- Right hand of a toy figure. It grips a wrist ball, stays where it is put, and carries two prongs.
- Wrist ball 10.2 mm, on a 4.4 mm neck. The arm widens 12.3 mm from the ball's centre.
- The hand must swing at least 110 degrees each way past the arm.
- The prongs are parallel, 16 mm apart, one each side of the ball. Each ends in a cross axle 7.3 mm long, 4.8 mm over the ribs with 1.8 mm ribs, and must stay in by itself.
- Hand and prongs weigh about 3.5 g; holding them level takes under 1 mN·m.
- The ball snaps in and out by hand.
- The mould maker holds fits to 0.02 mm. Tooling must stay simple. 5,000 a year.

I let the moulded plastic be the spring, so the hand is one ABS piece, 8 mm thick. Two cups face each other across the ball, each 0.1 mm too close. A window behind each cup leaves a wall of about 1 mm that can give; the window corners are rounded to 0.6 mm.

A normal ball seat would have to be stripped off its core. Here each cup holds the ball from below in its middle and from above at its ends. Each mould half forms the lips that face it, and the halves shut off on faces leaning 5 degrees, so there is no undercut. One slide forms both axle holes, 8 mm deep and 0.04 mm under the axles to keep them in.

A 5.6 mm slot at the back lets the neck swing. The jaw ends are rounded to 11.9 mm, so they pass the arm with 0.4 mm to spare.

CAD program (build123d, mm):

```python
"""Tool hand."""

import math
from build123d import *

DRAFT = 1
SHUT_OFF = 5  # the lean of faces where one mould half slides onto the other
UP = (Align.CENTER, Align.CENTER, Align.MIN)
DOWN = (Align.CENTER, Align.CENTER, Align.MAX)
SIDES = (-1, 1)
GRID = 8
HOLE_D = 4.8
RIB_W, RIB_R = 1.8, 0.3
TIGHT = 0.04  # cross holes are this much under their axles; building-toy moulds hold their fits to 0.02
BALL_D = 10.2
JAW_GRIP = 0.1  # each jaw's cup has the ball's radius and is moulded this much too close, so that it presses with its whole face
JAW_LIP = 0.1  # each jaw springs this much further as the ball passes its lip
CUP_GAP, SEAT_PLAY = 7.8, 0.2  # between the two cups the seat stands clear of the ball
LEAD_IN = 0.5
WINDOW_FLOOR = 2.1
WEB_T = 1.4
HAND_T = GRID
HAND_FRONT = 12.2
HAND = [(-11.7, 0), (-11.7, 3), (-8.5, 8.7), (-3.3, 11.4), (HAND_FRONT, 11.4), (HAND_FRONT, 0)]
HAND_SLOT_W, HAND_JAW_R = 5.6, 11.9
HAND_RING_D, HAND_TUBE_D = 13, 6.7
HAND_WINDOW = [(-2.6, 6.1), (3, 6.1), (3, 10.4), (-2.6, 10.4)]
HAND_CUP_WALL_T, HAND_OUTER_WALL_T = 5, 3  # the walls either side of a window are sunk, and spring with the jaw
HAND_CUP_W = 2.2  # each cup holds the ball from below in its middle and from above at its ends, so that it has no undercut
HAND_SLIT_W, HAND_SLIT = 0.9, (4.6, 10.6)
HAND_MIDDLE_WINDOW = [(5, 3.6), (9, 3.6)]
HAND_BROW = [(7.6, 3.3), (10.9, 3.3)]
HAND_BROW_FLOOR = 2.6
HAND_AXLE_POCKET = [(4.4, 4.9), (10.9, 4.9), (10.9, 10.2), (4.4, 10.2)]
HAND_JAW_POCKET = [(-3.6, 10.1), (-7.6, 7.9), (-9.7, 4), (-4.8, 4), (-3.6, 5.6)]
HAND_CORNER_R = 0.6  # half a wall, in the corners of windows and pockets


def outline(points, both_sides=False):
    """A polygon, or one that is completed by its mirror image across X."""
    if both_sides:
        points = points + [(x, -y) for x, y in reversed(points) if y]
    clockwise = sum(a[0] * b[1] - a[1] * b[0] for a, b in zip(points, points[1:] + points[:1])) < 0
    with BuildSketch() as sketch:
        Polygon(*(points[::-1] if clockwise else points), align=None)
    return sketch.sketch


def mirrored(points):
    return [points, [(x, -y) for x, y in reversed(points)]]


def disc(at, d):
    with BuildSketch() as sketch:
        with Locations(at):
            Circle(d / 2)
    return sketch.sketch


def oblong(at, length, width, radius=0):
    with BuildSketch() as sketch:
        with Locations(at):
            RectangleRounded(length, width, radius) if radius else Rectangle(length, width)
    return sketch.sketch


def tongue(end, root, width):
    """A strip along X from root, rounded about end."""
    with BuildSketch() as sketch:
        with Locations((end, 0)):
            Circle(width / 2)
        with Locations(((end + root) / 2, 0)):
            Rectangle(abs(end - root), width)
    return sketch.sketch


def cross(over=0):
    """Section of a cross axle; over makes it larger or smaller, for a hole."""
    with BuildSketch() as sketch:
        Rectangle(GRID, RIB_W + over)
        Rectangle(RIB_W + over, GRID)
        Circle((HOLE_D + over) / 2, mode=Mode.INTERSECT)
        fillet([corner for corner in sketch.vertices() if min(abs(corner.X), abs(corner.Y)) > RIB_R], RIB_R)
    return sketch.sketch


def cross_hole():
    return cross(-TIGHT)


def drafted(sketch, height, draft=DRAFT):
    with BuildPart() as prism:
        extrude(sketch, amount=height, taper=draft)
    return prism.part


def sunk(sketch, face, floor, draft=DRAFT):
    """The room of a drafted pocket, from the height face down to floor."""
    return drafted(sketch, face - floor, draft).mirror(Plane.XY.offset(face / 2))


def add_slabs(thick, *sketches):
    """Plates that are drafted both ways from the parting plane."""
    halves = [drafted(sketch, thick / 2) for sketch in sketches]
    add(halves + [half.mirror(Plane.XY) for half in halves])


def rounded(room, radius, blind):
    """The room of a pocket with its upright corners rounded, and those at its floor if it is blind."""
    with BuildPart() as pocket:
        add(room)
        floor, *_, mouth = pocket.faces().sort_by(Axis.Z)
        corners = pocket.edges() - mouth.edges()
        fillet(corners if blind else corners - floor.edges(), radius)
    return pocket.part


def cut_pockets(thick, floor, *sketches, radius=0):
    """Drafted pockets in both faces of a plate."""
    rooms = [sunk(sketch, thick / 2, floor) for sketch in sketches]
    if radius:
        rooms = [rounded(room, radius, floor > 0) for room in rooms]
    add(rooms + [room.mirror(Plane.XY) for room in rooms], mode=Mode.SUBTRACT)


def cut_windows(thick, *sketches, radius=0):
    """Openings that are drafted from both faces."""
    cut_pockets(thick, 0, *sketches, radius=radius)


def add_rod(start, end, d, mode=Mode.ADD):
    way = Vector(end) - Vector(start)
    with Locations(Plane(Vector(start), z_dir=way)):
        Cylinder(d / 2, way.length, align=UP, mode=mode)


def between_jaws(spread):
    """Section of the room between two jaws that a ball has to spread by so much each."""
    return disc((0, -spread), BALL_D) & disc((0, spread), BALL_D)


def ball_seat(lip, lead=2 * LEAD_IN):
    """The room of a ball between jaws at +Y and -Y: two cups, and the mouth along Z with its lead-in at the height lip."""
    throat = BALL_D / 2 - JAW_GRIP - 2 * JAW_LIP
    with BuildPart() as seat:
        with BuildSketch():
            add(between_jaws(JAW_GRIP))
            add(disc((0, 0), BALL_D + 2 * SEAT_PLAY) & oblong((0, 0), 2 * BALL_D, CUP_GAP - 2 * SEAT_PLAY))
            split(bisect_by=Plane.YZ)
        revolve(axis=Axis.Y)
        extrude(between_jaws(JAW_GRIP + JAW_LIP) & oblong((0, 0), CUP_GAP, BALL_D), amount=lip)
        with Locations((0, 0, lip - lead)):
            Cone(throat, throat + (lead + LEAD_IN) / 2, lead + LEAD_IN, align=UP)
    return seat.part


def hand_axle_holes():
    return [Plane.YZ.offset(HAND_FRONT) * Pos(side * GRID, 0) * cross_hole() for side in SIDES]


def hand_cup_middle():
    """The strip across the middle of both cups, which narrows downward."""
    with BuildPart() as strip:
        with BuildSketch(Plane.XZ):
            Trapezoid(HAND_CUP_W + HAND_T * math.tan(math.radians(SHUT_OFF)), HAND_T, 90 - SHUT_OFF, rotation=180)
        extrude(amount=GRID, both=True)
    return strip.part


(rear, _), (front, _), (_, outer), _ = HAND_WINDOW
above, below = [Cylinder(BALL_D / 2 + SEAT_PLAY, HAND_T / 2, align=align) for align in (UP, DOWN)]
middle = hand_cup_middle()
with BuildSketch() as middle_window:
    add(outline(HAND_MIDDLE_WINDOW, True))
    Circle(HAND_RING_D / 2, mode=Mode.SUBTRACT)
with BuildPart() as hand:
    add_slabs(HAND_T, outline(HAND, True))
    extrude(Plane.XZ * tongue(0, 2 * GRID, 2 * HAND_JAW_R), amount=2 * GRID, both=True, mode=Mode.INTERSECT)  # the jaws swing past the arm
    add(ball_seat(HAND_CUP_WALL_T / 2), mode=Mode.SUBTRACT)
    add([above & middle, *(below - middle).solids()], mode=Mode.SUBTRACT)
    cut_windows(HAND_T, disc((0, 0), BALL_D + 3 * SEAT_PLAY) & oblong((0, 0), 2 * GRID, CUP_GAP))
    cut_windows(HAND_T, tongue(0, -2 * GRID, HAND_SLOT_W))
    cut_windows(HAND_T, middle_window.sketch, *map(outline, mirrored(HAND_WINDOW)), radius=HAND_CORNER_R)
    cut_pockets(HAND_T, HAND_CUP_WALL_T / 2, disc((0, 0), BALL_D + 4 * SEAT_PLAY))
    cut_pockets(HAND_T, HAND_CUP_WALL_T / 2, oblong(((rear + front) / 2, 0), front - rear + 0.2, 2 * outer), radius=HAND_CORNER_R)
    cut_pockets(HAND_T, HAND_OUTER_WALL_T / 2, *[oblong(((rear + front) / 2, side * outer), front - rear + 0.2, GRID / 2) for side in SIDES], radius=HAND_CORNER_R)
    cut_pockets(HAND_T, HAND_BROW_FLOOR, outline(HAND_BROW, True), radius=HAND_CORNER_R)
    cut_pockets(HAND_T, WINDOW_FLOOR, *map(outline, mirrored(HAND_AXLE_POCKET)), radius=HAND_CORNER_R)
    for side in SIDES:
        add_rod((HAND_FRONT - GRID - 0.5, side * GRID, 0), (HAND_FRONT - 0.5, side * GRID, 0), HAND_TUBE_D)
    cut_pockets(HAND_T, WEB_T / 2, *map(outline, mirrored(HAND_JAW_POCKET)), radius=HAND_CORNER_R)
    cut_pockets(HAND_T, WINDOW_FLOOR, *[oblong((sum(HAND_SLIT) / 2, side * GRID), HAND_SLIT[1] - HAND_SLIT[0], HAND_SLIT_W) for side in SIDES])
    for hole in hand_axle_holes():
        extrude(hole, amount=-GRID, mode=Mode.SUBTRACT)

result = hand.part
```
